A pipette's counter shows tens and hundreds of microlitres on two identical dials stacked 6 mm apart. Each is moved one figure by a pinion below, and the tens dial passes its own carry to a pinion above.

Requirements, with heights from the dial's foot:
- Turns freely on an 8 mm threaded screw, in a bore of 14.2 mm.
- Both pinions lie 8.4 mm from the axis and have eight teeth of module 0.6 and a hub 3.3 mm across.
- The lower pinion's teeth end at 1.1 mm, or 1.5 when it lifts. It moves 90° per figure, and the dial must follow by 36°.
- The upper pinion has four long teeth down to 3.9 mm and four short ones down to 5.1, each up to 0.4 higher with play. It must move 90° once a turn and stay locked in between.
- Room for a figure on the rim.
- Yearly need: 100,000.

Ninety degrees of an eight-toothed pinion is two teeth. For those to give 36°, the dial needs twenty, and at module 0.6 the pitch radii of 6 and 2.4 mm add up to the 8.4 between axes.

The gear fills the lowest 1.6 mm, so the lower pinion's teeth stay 0.1 clear of the rim's underside even when they lift to 1.5. Above the gear the rim is plain at a radius of 6.35 mm, which clears the pinion's hub by 0.4. From 1.6 to 4.7 mm it has room for the figures, and it locks the upper pinion by its long teeth.

The top 1.2 mm carries two teeth 18° apart, with a notch below and between them. They turn the upper pinion by two teeth once a turn, and the notch frees it just then.

The bore is 8.2 mm, a loose fit on the thread's crests, and the height of 5.9 leaves 0.1 to the next dial. It is moulded in acetal, parted so that the gear lies in one half and the carry teeth in the other.

The model, in build123d:

```python
"""Counting dial."""

import math
from build123d import *

PLAY = 0.2  # running fits of moulded pieces, on the diameter
UP = (Align.CENTER, Align.CENTER, Align.MIN)
SCREW_D = 8
MODULE = 0.6
DIAL_TEETH = 20
BACKLASH = 0.1
DIAL_R = 6.35
DIAL_H = 5.9
TOOTH_H = 1.2
END_PLAY = 0.4


def tooth(teeth, tip):
    """An involute tooth along +x, standing on the centre."""
    base, pressure = MODULE * teeth / 2 * math.cos(math.radians(20)), math.radians(20)

    def flank(r, side):
        roll = math.acos(min(base / r, 1))
        half = (math.pi / 2 - BACKLASH / MODULE) / teeth + math.tan(pressure) - pressure - math.tan(roll) + roll
        return Vector(r * math.cos(half), side * r * math.sin(half))

    left, right = ([flank(r, side) for r in (base, (base + tip) / 2, tip)] for side in (1, -1))
    edges = [Edge.make_three_point_arc(*left), Edge.make_three_point_arc(*right), Edge.make_three_point_arc(left[2], (tip, 0), right[2])]
    return Face(Wire([*edges, Edge.make_line(left[0], (0, 0)), Edge.make_line((0, 0), right[0])]))


def root_r(teeth):
    return MODULE * (teeth / 2 - 1.25)


def dial(foot):
    """The drum from the height foot up, with the two carry teeth and, between them, the notch that unlocks the pinion."""
    rim, half_pitch = DIAL_H - TOOTH_H, 180 / DIAL_TEETH
    with BuildSketch() as carry:
        Circle(root_r(DIAL_TEETH))
        add([Rot(0, 0, way * half_pitch) * tooth(DIAL_TEETH, DIAL_R) for way in (1, -1)])
    with BuildSketch() as notch:
        Polygon((0, 0), *[Vector(DIAL_R + 1, 0).rotate(Axis.Z, way * half_pitch) for way in (-1, 1)], align=None)
        add(carry.sketch, mode=Mode.SUBTRACT)
    with BuildPart() as drum:
        with Locations((0, 0, foot)):
            Cylinder(DIAL_R, rim - foot, align=UP)
        extrude(Pos(0, 0, rim) * carry.sketch, TOOTH_H, dir=(0, 0, 1))
        extrude(Pos(0, 0, rim) * notch.sketch, TOOTH_H, dir=(0, 0, -1), mode=Mode.SUBTRACT)
    return drum.part


with BuildPart() as counting:
    with BuildSketch():
        Circle(root_r(DIAL_TEETH))
        with PolarLocations(0, DIAL_TEETH, 180 / DIAL_TEETH):
            add(tooth(DIAL_TEETH, DIAL_R))
    extrude(amount=TOOTH_H + END_PLAY)
    add(dial(TOOTH_H + END_PLAY))
    Hole((SCREW_D + PLAY) / 2)

result = counting.part
```
